- Fixed half of a window handle: the lever turns on it and stops against it.
- Datum: the lever's axis; x right, y up, heights from the sash rail's face.
- Rail: M4 countersunk screws at x = ±19, y = −2. The rail ends at y = 6; overhang to y = 10 is free.
- Frame sill: top edge at y = −14; the base swings past it.
- Lever: plastic bush, 10 bore, from height 8.8 to 23.8. Below it lie a 0.5 shim and a wave washer, 16 outside, 0.8 high. A 15 mm washer under an M5 × 10 screw retains it.
- Lever's lugs: heights 9.8 to 13.8, reaching 13.5 from the axis along the lever's two arms, corners out to radius 16.5, round a hub of radius 8.5. One must stop at y = 2 when shut, the other after 95°. The lever's body passes above 13.8.
- Loads: 12.3 N·m against either stop; 120 N toward the room, 36 below the axis.
- Steam, hands; black. 30,000 a year.

Plate, post and stop in one piece call for a zinc die casting; the piece is powder coated black, and the post is then milled true and tapped M5.

The plate is 50 × 16 × 7.5 mm. Its lower edge lies at y = −10, 4 mm above the sill. A round seat of 8.5 mm radius carries the wave washer. The 10 mm bush turns on the 9.95 mm post, which ends level with it, so the screw clamps its washer to the post and not to the lever.

One dog serves both stops. It stands in the lugs' path at x = 10.4 to 14, and its lower face leans 5° to meet the second lug squarely at 95°. The torque puts 1.03 kN on it, 4.1 mm above its root: 120 MPa, where zinc yields at about 230. The 120 N lock load puts 48 MPa in the post.

Two pockets and a core under the post, each 5 mm deep, keep the walls even.

The part in CadQuery (millimetres):

```python
"""Handle base."""

from math import cos, radians, tan
import cadquery as cq

SIDES = -1, 1
THICK_WALL = 2
FRAME_U = 42
FACE_Y = 18
GROOVE_W = 7.4
GROOVE_H = 3
SEAL_GAP = 3
INNER_SEAL = FACE_Y + THICK_WALL, FRAME_U - GROOVE_W / 2  # floor of the frame's seal groove: depth outward from the trim's face, distance in from the window's outline
SASH_Y = INNER_SEAL[0] + GROOVE_H + SEAL_GAP
DRAFT = 1.5
BASE_L, BASE_W, BASE_H = 50, 16, 7.5
PIVOT_RISE = 2  # the post stands above the base's middle, so that the open lever passes the sill by 3
EDGE_R = 0.8
STUD_HEAD_H = 2.3  # flat head of the stud on the back of the lever's tongue, the arm that locks on the room side of the sill
LEVER_SWING = 95  # the tongue passes the sill from 84 degrees on
CAST_WALL = 2
CORE_DRAFT = 2.5
BASE_SCREW_PITCH = 38
BASE_HOLE = 4.5
BASE_SINK = 9
BASE_SCREWS_X = -BASE_SCREW_PITCH / 2, BASE_SCREW_PITCH / 2
HUB_R = 8.5
BASE_CORE_H = 5
DOG_X, DOG_Y, DOG_PLAY = (10.4, 14), (-6, 2), 0.4  # the base's dog stops one of the lever's lugs at each end
POST_D, POST_TAP, POST_DRILL, POST_CORE = 9.95, 12, 4.2, 6
PIVOT_M = 5
BUSH_L = 15
WAVE_H = 0.8
SHIM = 10, 16, 0.5  # DIN 988: bore, outside and thickness
KEEPER_T = 3.5
LEVER_LEVEL = SASH_Y - FACE_Y + KEEPER_T + STUD_HEAD_H
BUSH_LEVEL = BASE_H + WAVE_H + SHIM[2]
POST_TOP = BUSH_LEVEL + BUSH_L


def core(sketch, height):
    """A drafted pocket with a rounded floor."""
    return (
        cq.Workplane("XY")
        .placeSketch(sketch)
        .extrude(height, taper=CORE_DRAFT)
        .faces(">Z")
        .edges()
        .fillet(EDGE_R)
    )


def cone(d, height):
    """A cored hole or a boss that widens upward from d."""
    return cq.Workplane("XY").circle(d / 2).extrude(height, taper=-CORE_DRAFT)


grow, lean = (LEVER_LEVEL - BASE_H) * tan(radians(DRAFT)), radians(LEVER_SWING - 90)
pocket_from, pocket_to = POST_CORE / 2 + 3, (BASE_SCREW_PITCH - BASE_SINK) / 2 - 1
pocket = core(
    cq.Sketch().rect(pocket_to - pocket_from, BASE_W - 2 * CAST_WALL).vertices().fillet(1.5),
    BASE_CORE_H,
)
centre = core(cq.Sketch().circle(POST_CORE / 2), BASE_CORE_H)

plan = (
    cq.Sketch()
    .push([(0, -PIVOT_RISE)])
    .rect(BASE_L, BASE_W)
    .reset()
    .circle(HUB_R)  # seat of the wave washer
    .clean()
    .vertices()
    .fillet(1.5)
)
base = (
    cq.Workplane("XY")
    .placeSketch(plan)
    .extrude(BASE_H, taper=DRAFT)
    .faces(">Z")
    .edges()
    .fillet(0.5)
)

ends = DOG_X[0] - grow, DOG_X[1] + grow
corners = [(x, (DOG_Y[0] - grow) / cos(lean) + x * tan(lean)) for x in ends]
corners += [(x, DOG_Y[1] + grow) for x in reversed(ends)]
dog = (
    cq.Workplane("XY", origin=(0, 0, BASE_H))
    .placeSketch(cq.Sketch().polygon(corners + corners[:1]).vertices().fillet(0.5))
    .extrude(LEVER_LEVEL - DOG_PLAY - BASE_H, taper=DRAFT)
)
post = cq.Workplane("XY").circle(POST_D / 2).extrude(POST_TOP)

base = (
    base.union(dog)
    .union(post)
    .copyWorkplane(cq.Workplane("XY", origin=(0, 0, POST_TOP)))
    .cboreHole(POST_DRILL, PIVOT_M, POST_TAP)  # M5
    .cut(centre)
)
for side in SIDES:
    base = base.cut(pocket.translate((side * (pocket_from + pocket_to) / 2, -PIVOT_RISE, 0)))
for x in BASE_SCREWS_X:
    base = base.cut(cone(BASE_HOLE, BASE_H).translate((x, -PIVOT_RISE, 0)))
base = (
    base.copyWorkplane(cq.Workplane("XY", origin=(0, 0, BASE_H)))
    .pushPoints([(x, -PIVOT_RISE) for x in BASE_SCREWS_X])
    .cskHole(BASE_HOLE, BASE_SINK, 90)
)

result = base
```
